A spring can swings on two pins behind a robot's shoulder. This part carries the outer pin from a pad on the turret.

Datum: the pad's centre; x forward, y outward, z up, in mm.

- Pad, 214 x 88: M16 threads at x −80, 0 and 80, y ±22; 12 mm dowels at x ±93, y 0.
- The pin lies along y at x −170, z 285. Its 104 mm flange seats at y 285, facing outward, with four M6 screws on an 80 mm circle. Its 64 mm shank runs inward to y 257, where the can begins.
- Load: 18 kN at y 247, forward, from 13 degrees down to 16 up, varying with every arm movement.
- The can swings over the pad. Inside y 246, stay below z 80.
- The pin must come out for service.
- Indoors; 400 a year.

The load sits 285 mm above the pad and 247 mm outward of its centre, so the part must resist bending and twist together. One ductile-iron sand casting joins foot and ear without a weld at the corner.

- The foot is 32 mm thick under the screw heads. Beyond the pad it thickens to 55 mm, where it overhangs, and stays 25 mm below the can's limit.
- The ear is 33 mm thick and about 140 mm wide at its narrow place, 128 mm below and 122 ahead of the pin. Bending stress in its plane is (17,300 × 128 + 4,800 × 122) / (33 × 140² / 6) = 26 MPa.
- The pin's boss is 39 mm thick, with a 14 mm recess for the flange. Its cast inner face stands 3 mm back from the can, so it needs no machining.
- One dowel has a round hole, the other a slot, so their spacing can't jam.

Only the underside, the holes and the pin's seat are machined.

Two loaded inside corners have a 10 mm fillet: where the foot steps up from 34 to 55 mm, and where the ear meets the foot's thick part. At the pad's edge, beside the step, the foot's twist gives (17,300 × 268 + 4,800 × 170) / (0.3 × 210 × 34²) = 75 MPa, and it varies with the load, so cracks could start in a sharp corner.

- The step's fillet runs along its front and both sides, and ends 2 mm short of the screws' spot faces. To leave room for it, the thick part is 174 mm wide. Its own twist is (17,300 × 258 + 4,800 × 170) / (0.27 × 174 × 55²) = 37 MPa.
- The ear's fillet is 160 mm long and ends just before the thick part's top edges round off. Beyond its ends the corner is plain, and the ear's bending there is at most (17,300 × 230 + 4,800 × 167) / (33 × 205² / 6) = 21 MPa.

CAD program (build123d, mm):

```python
"""Balancer bracket, drawn in the turret's coordinates: the pad's centre is at (-95, 196, 350), and the axes point as in the brief."""

import functools
import math
from typing import NamedTuple
from build123d import *

UP = (0, 0, 1)
DOWN = (0, 0, -1)
FORE = (1, 0, 0)
FAR = (0, 1, 0)
DRILL_POINT = 140


class Holes(NamedTuple):
    """Drilled holes. out points out of the metal; a tapped hole has its thread's length; sink is a counterbore (d, depth)."""
    out: tuple
    at: list
    d: float
    depth: float
    thread: float = 0
    sink: tuple = ()
    pitch: float = 0
    reamed: bool = False
    point: float = DRILL_POINT


class Bore(NamedTuple):
    """A milled round recess with a flat floor and a lead-in; rough is the hole that is there before."""
    out: tuple
    at: tuple
    d: float
    depth: float
    rough: float = 0
    lead: float = 1


class DowelSlot(NamedTuple):
    """The milled seat of a second dowel of diameter d. It points at the first dowel, so it clocks the piece and leaves their distance free."""
    out: tuple
    first: tuple
    at: tuple
    d: float
    depth: float


class Facing(NamedTuple):
    """A machined flat: round (d) or oblong (w, h); hole is what is open in its middle."""
    out: tuple
    at: tuple
    size: tuple
    hole: float = 0


def polar(r, angle):
    return r * math.cos(math.radians(angle)), r * math.sin(math.radians(angle))


def on(axis, level, points):
    """Points (u, v) on a face across an axis: (y, z) across X, (x, z) across Y, (x, y) across Z."""
    return [{"X": (level, u, v), "Y": (u, level, v), "Z": (u, v, level)}[axis] for u, v in points]


def circle(d, angles, centre=(0, 0)):
    """Points on a bolt circle, at the angles given."""
    return [(centre[0] + polar(d / 2, a)[0], centre[1] + polar(d / 2, a)[1]) for a in angles]


def spaced(count, start=0):
    return [start + 360 * k / count for k in range(count)]


def grid(us, vs):
    return [(u, v) for u in us for v in vs]


def dowel_seats(out, places, d, depth):
    """A reamed hole and a slot, in the piece that is set over two dowels."""
    return [Holes(out, places[:1], d, depth, reamed=True), DowelSlot(out, *places, d, depth)]


STOCK = 3  # machining stock on castings
CAST_R = 5
PITCH = {3: 0.5, 4: 0.7, 5: 0.8, 6: 1, 8: 1.25, 10: 1.5, 12: 1.75, 16: 2, 20: 2.5}  # ISO 261 coarse
CLEAR = {3: 3.4, 4: 4.5, 5: 5.5, 6: 6.6, 8: 9, 10: 11, 12: 13.5, 16: 17.5, 20: 24}  # ISO 273
BRACKET_PIN = (12, 50)
SLOT_PLAY, SLOT_TRAVEL = 0.02, 2  # what a dowel's slot is wider and longer than the dowel
TRUNNION_X = -265
TRUNNION_Z = 635
CAN_Y = 300
EAR_GAP = 306
EAR_T = 42
EAR_RECESS = (112, 14)
PIVOT_SCREWS = circle(80, spaced(4, 45))
PIVOT_BORE, EAR_RELIEF = 64, 3  # the can runs between the pins' shoulders, clear of the bracket's cast face


def ear_cuts(out, y):
    """The seat of one of the balancer's pivot pins, from the outer face of its ear."""
    floor = y - out[1] * EAR_RECESS[1]
    return [Bore(out, (TRUNNION_X, y, TRUNNION_Z), *EAR_RECESS, PIVOT_BORE - 2 * STOCK, 0),
            Bore(out, (TRUNNION_X, floor, TRUNNION_Z), PIVOT_BORE, EAR_T - EAR_RECESS[1] + 1, PIVOT_BORE - 2 * STOCK),
            Holes(out, on("Y", floor, [(TRUNNION_X + u, TRUNNION_Z + v) for u, v in PIVOT_SCREWS]), 6, 19, 15)]


BRACKET_Z, BRACKET_PAD = 350, (-95, 196, 214, 88)
BRACKET_BOLTS, BRACKET_DOWELS = grid((-175, -95, -15), (174, 218)), grid((-188, -2), (196,))
BRACKET_T, BRACKET_BEAM, BRACKET_FAR = 32, (244, 55), CAN_Y + EAR_GAP / 2 + EAR_T  # foot, where it thickens and to what, and the far ear
BRACKET_FILLET = 10  # in the loaded inside corners: round the foot's step, and between foot and ear
BRACKET_EAR = [(-200, BRACKET_Z + 10), (8, BRACKET_Z + 10), (8, BRACKET_Z + 50, 20), (TRUNNION_X + 50, TRUNNION_Z + 105, 72), (TRUNNION_X - 125, TRUNNION_Z + 10, 72), (-200, 470, 100)]
BRACKET_CUTS = [
    Facing(DOWN, (BRACKET_PAD[0], (153 + BRACKET_FAR) / 2, BRACKET_Z), (214, BRACKET_FAR - 150)),
    BRACKET_HOLES := Holes(UP, on("Z", BRACKET_Z + BRACKET_T + 2, BRACKET_BOLTS), CLEAR[16], BRACKET_T + 6, sink=(28, 2)),
    *dowel_seats(UP, on("Z", BRACKET_Z + BRACKET_T + 2, BRACKET_DOWELS), BRACKET_PIN[0], BRACKET_T + 6),
    *ear_cuts(FAR, BRACKET_FAR),
]


def plan(z):
    return Plane.XY.offset(z)


def side(y):
    return Plane.XZ.offset(-y)


def facing(out, at):
    """The plane at a point whose z points out of the metal."""
    return Plane(at, FAR if abs(out[0]) == 1 else FORE, out)


def outline(points, chamfered=False):
    """A face through corners (u, v) or (u, v, size): the size rounds the corner, or chamfers it."""
    corners = [Vector(p[0], p[1]) for p in points]
    spans = []
    for k, p in enumerate(points):
        here = corners[k]
        back, onward = (corners[k - 1] - here).normalized(), (corners[(k + 1) % len(points)] - here).normalized()
        half = math.radians(back.get_angle(onward)) / 2
        size = p[2] if len(p) > 2 else 0
        reach = size if chamfered else size / math.tan(half)
        crown = here + (back + onward).normalized() * (size / math.sin(half) - size) if size else here
        spans.append((here + back * reach, crown, here + onward * reach))
    edges = []
    for k, (first, crown, last) in enumerate(spans):
        if first != last:
            edges.append(Edge.make_line(first, last) if chamfered else Edge.make_three_point_arc(first, crown, last))
        edges.append(Edge.make_line(last, spans[(k + 1) % len(spans)][0]))
    face = Face(Wire(edges))
    return face if face.normal_at().Z > 0 else -face


def turned(profile):
    """The half section (r, z, chamfer) of a turned piece, to be revolved about Z."""
    return Plane.XZ * outline(profile, chamfered=True)


def cast_slab(section, thickness, way, radius=CAST_R):
    """A cast wall or lug, with the edges of both its faces rounded."""
    with BuildPart(mode=Mode.PRIVATE) as slab:
        extrude(section, thickness, dir=way)
        fillet(slab.faces().filter_by(Axis((0, 0, 0), way)).edges(), radius)
    return slab.part


def core_diameter(holes):
    """The drill for a hole: d less the pitch if it is tapped."""
    return round((holes.d - (holes.pitch or PITCH[holes.d])) * 20 + 0.01) / 20 if holes.thread else holes.d


def cutters(cut):
    """The metal that a machining feature takes away."""
    if isinstance(cut, Facing):
        place = facing(cut.out, cut.at)
        if len(cut.size) == 1:
            return [Solid.make_cylinder(cut.size[0] / 2, 2 * STOCK, place)]
        return [Solid.make_box(*cut.size, 2 * STOCK, place.shift_origin(place.from_local_coords((-cut.size[0] / 2, -cut.size[1] / 2, 0))))]
    if isinstance(cut, DowelSlot):
        with BuildSketch(Plane(cut.at, Vector(cut.first) - Vector(cut.at), cut.out), mode=Mode.PRIVATE) as slot:
            SlotCenterToCenter(SLOT_TRAVEL, cut.d + SLOT_PLAY)
        return [Solid.extrude(slot.sketch.face(), -cut.depth * Vector(cut.out))]
    r = cut.d / 2
    if isinstance(cut, Bore):
        mouth = [(r, -cut.lead), (r + cut.lead, 0), (r + cut.lead, 0.5)] if cut.lead else [(r, 0.5)]
        profile, places = [(0, -cut.depth), (r, -cut.depth), *mouth, (0, 0.5)], [cut.at]
    else:
        core = core_diameter(cut) / 2
        point = core / math.tan(math.radians(cut.point / 2)) if 2 * core <= 25 else 0  # larger drills are flat
        profile = [(0, -cut.depth - point), (core, -cut.depth)] + ([(core, -cut.thread), (r, -cut.thread)] if cut.thread and cut.thread < cut.depth else [(r, -cut.depth)] * bool(cut.thread))
        profile += [(r, -cut.sink[1]), (cut.sink[0] / 2, -cut.sink[1]), (cut.sink[0] / 2, 6), (0, 6)] if cut.sink else [(r, 0.5), (0, 0.5)]
        places = cut.at
    tool = Solid.revolve(turned(profile), 360, Axis.Z)
    return [facing(cut.out, at).location * tool for at in places]


def machine(cuts):
    """Cuts faces, bores and holes into the part that is being built."""
    for cut in cuts:
        add(cutters(cut), mode=Mode.SUBTRACT)


def box_corners(x0, x1, y0, y1):
    return [(x0, y0), (x1, y0), (x1, y1), (x0, y1)]


@functools.cache
def bracket_casting():
    inner = CAN_Y + EAR_GAP / 2 + EAR_RELIEF
    with BuildPart() as bracket:
        with BuildSketch(plan(BRACKET_Z - STOCK)):
            with Locations((BRACKET_PAD[0], (153 + BRACKET_FAR - 3) / 2)):
                RectangleRounded(210, BRACKET_FAR - 3 - 153, 14)
        extrude(amount=BRACKET_T + 2 + STOCK)
        beam = [(BRACKET_PAD[0] + u, y, 12) for u, y in box_corners(-87, 87, BRACKET_BEAM[0], inner + 9)]  # leaves room for the fillet at its sides
        add(cast_slab(plan(BRACKET_Z + 10) * outline(beam), BRACKET_BEAM[1] - 10, UP))
        foot_top = bracket.faces().filter_by(Axis.Z).sort_by(Axis.Z)[-2]
        fillet(foot_top.inner_wires().edges(), BRACKET_FILLET)
        add(cast_slab(side(inner) * outline(BRACKET_EAR), BRACKET_FAR - 6 - inner, FAR))
        top = BRACKET_Z + BRACKET_BEAM[1]
        corner = [(inner - 15, top), (inner, top, BRACKET_FILLET), (inner, top + 15), (inner + 5, top + 15), (inner + 5, top - 5), (inner - 15, top - 5)]  # the ear's fillet, rooted in both walls
        extrude(Plane.YZ.offset(BRACKET_PAD[0] - 80) * outline(corner), 160, dir=FORE)
        with BuildSketch(side(inner)):
            with Locations((TRUNNION_X, TRUNNION_Z)):
                Circle(EAR_RECESS[0] / 2 + 10)
        extrude(amount=inner - BRACKET_FAR)
        with BuildSketch(side(inner)):
            with Locations((TRUNNION_X, TRUNNION_Z)):
                Circle(PIVOT_BORE / 2 - STOCK)
        extrude(amount=-60, mode=Mode.SUBTRACT)
    return bracket.part


with BuildPart() as bracket:
    add(bracket_casting())
    machine(BRACKET_CUTS)

result = bracket.part
```
